When the robot climbs, its drive tries to tip it off the wall. The tail leans on the wall behind it and stops that. Datum: the axle's centre; distances are rearward unless stated.

The gearbox has a flat base 14.5 mm below the axle, 26 mm wide, from 13.5 mm in front to 37.5 mm behind. Two M3 screws, through an ear on each side of the gearbox, level with its base, fix the tail 28 mm behind the axle, 17.5 mm to each side. Their heads are 1 mm high, underneath. The axle comes as low as 20 mm above the wall. A glide, 5 mm across and 2.5 mm high, goes under the tail's end. The feet turn 41.5 mm to each side.

Two leads and a 7 mm fuse are bonded on top about 100 mm back, and wrapped with 19 mm tape.

The tail may end 160 mm back at most. Tip force is 0.8 N in climbing, 2.5 N at each step and 5.8 N blocked. Keep it light and stiff. Ten a year.

A longer tail means less force on the wall, so I take it to 146 mm, inside the limit of 160.

It should bend little and weigh little, and that favours a thick, light sheet. Birch plywood of 2.5 mm, with its face grain lengthwise, has over five times the bending stiffness of aluminium sheet of equal mass. Under the gearbox it leaves 3 mm to the wall at the axle's lowest point, or about 2 mm under the screw heads.

The bending moment grows from the tip to the gearbox, and so does the width: from a rounded 6 mm end to about 42 mm at the screws. Blocked, the section through the screw holes sees 5.8 × 117.5 = 682 N mm, or about 18 MPa, which birch carries well. At the fuse the tail is still 20 mm wide, enough for leads and bonding.

The outline and both 3.2 mm holes are laser cut in one go, without tooling. Paint seals the wood.

The part in CadQuery (millimetres):

```python
"""Tail. The origin lies on its underside, 17 mm below the axle's centre; y points forward and z up to the gearbox."""

import math
import cadquery as cq


def polar(radius, angle, centre=(0, 0)):
    return centre[0] + radius * math.cos(math.radians(angle)), centre[1] + radius * math.sin(math.radians(angle))


EAR_X = 17.5
EAR_Y = -28
TAIL_HOLE_D = 3.2
TAIL_T, TAIL_HALF, TAIL_TIP_R = 2.5, 21.5, 3
TAIL_SHOULDER, TAIL_END = -26, -146
TAIL_FRONT = 10  # under the case
TAIL_TIP = 0, TAIL_END + TAIL_TIP_R
TAIL_TAPER = math.degrees(math.atan2(TAIL_HALF, TAIL_SHOULDER - TAIL_TIP[1]) - math.asin(TAIL_TIP_R / math.hypot(TAIL_HALF, TAIL_SHOULDER - TAIL_TIP[1])))

right, left = polar(TAIL_TIP_R, -TAIL_TAPER, TAIL_TIP), polar(TAIL_TIP_R, 180 + TAIL_TAPER, TAIL_TIP)

tail = (
    cq.Workplane("XY")
    .moveTo(*right)
    .lineTo(TAIL_HALF, TAIL_SHOULDER)
    .lineTo(TAIL_HALF, TAIL_FRONT)
    .lineTo(-TAIL_HALF, TAIL_FRONT)
    .lineTo(-TAIL_HALF, TAIL_SHOULDER)
    .lineTo(*left)
    .threePointArc((0, TAIL_END), right)
    .close()
    .pushPoints([(EAR_X, EAR_Y), (-EAR_X, EAR_Y)])
    .circle(TAIL_HOLE_D / 2)
    .extrude(TAIL_T)
    .edges("|Z")
    .edges(">Y")
    .fillet(TAIL_TIP_R)
)

result = tail
```
